Once the coils lie in a stator slot, its opening towards the rotor must be shut, so that no wire works out or touches the tooth tips.

- Opening: 1.8 mm wide, between tooth tips whose inner ledges lie at a radius of 23.5 mm from the motor's axis.
- The slot is already lined with 0.25 mm paper on both flanks, ending at that radius. Between the papers there is 2.86 mm at 23.5 mm and 3.65 mm at 26.5 mm.
- The lining is 80 mm long and stands 5 mm out of the core at each end.
- The piece is drawn in endwise together with the coils, and resin then fixes it.
- 400 V from an inverter; up to 130 °C.
- 24 slots a motor, 4,800 pieces a year.

A flat strip would leave a bare line at each edge where it meets the lining. I fold it into a shallow U instead, whose legs run outward inside the lining and lap it by 3 mm. Current then has to creep round 3 mm of double paper to reach the tooth.

The material is aramid paper, 0.25 mm thick, cut and folded hot. It keeps its strength at 130 °C and bonds with the resin.

The base rests on the ledges at 23.5 mm. There its flat is 1.89 mm wide between the folds, barely more than the opening of 1.8 mm. But where the folds run into the legs, 0.5 mm further out, the U is 2.98 mm wide, so it cannot slip through. The legs spread to 3.65 mm at their ends and follow the flanks. The folds have a 0.55 mm outside radius.

At 80 mm it is as long as the lining, so the slot is closed all round up to the point where the coils bend away.

CAD program (CadQuery, mm):

```python
"""Slot wedge. A U that shuts the slot's mouth; its legs lap those of the liner."""

from math import cos, radians, tan
import cadquery as cq

CORE_L = 70
SLOTS = 24
TOOTH_W = 2.8
SLOT_IN = 23.5
LINER_T, CUFF, WEDGE_LAP, WEDGE_R = 0.25, 5, 3, 0.55
LINER_L, LAP_END = CORE_L + 2 * CUFF, SLOT_IN + WEDGE_LAP


def mirrored(half):
    """An anticlockwise outline from its corners on the +y side."""
    return half + [(x, -y) for x, y in reversed(half)]


def slot_half_width(x, inset=0):
    flank = radians(180 / SLOTS)
    return x * tan(flank) - (TOOTH_W / 2 + inset) / cos(flank)


def slot_section(floor, end, radius, inset=0):
    """A stator slot between parallel teeth, from a rounded floor to an open end, less an inset on the flanks."""
    outline = mirrored([(x, slot_half_width(x, inset)) for x in (end, floor)])
    return (
        cq.Workplane("XY")
        .polyline(outline)
        .close()
        .extrude(LINER_L)
        .edges("|Z")
        .edges("<X")
        .fillet(radius)
    )


def wedge_room():
    return slot_section(SLOT_IN + LINER_T, LAP_END, WEDGE_R - LINER_T, 2 * LINER_T)


wedge = slot_section(SLOT_IN, LAP_END, WEDGE_R, LINER_T).cut(wedge_room())

result = wedge
```
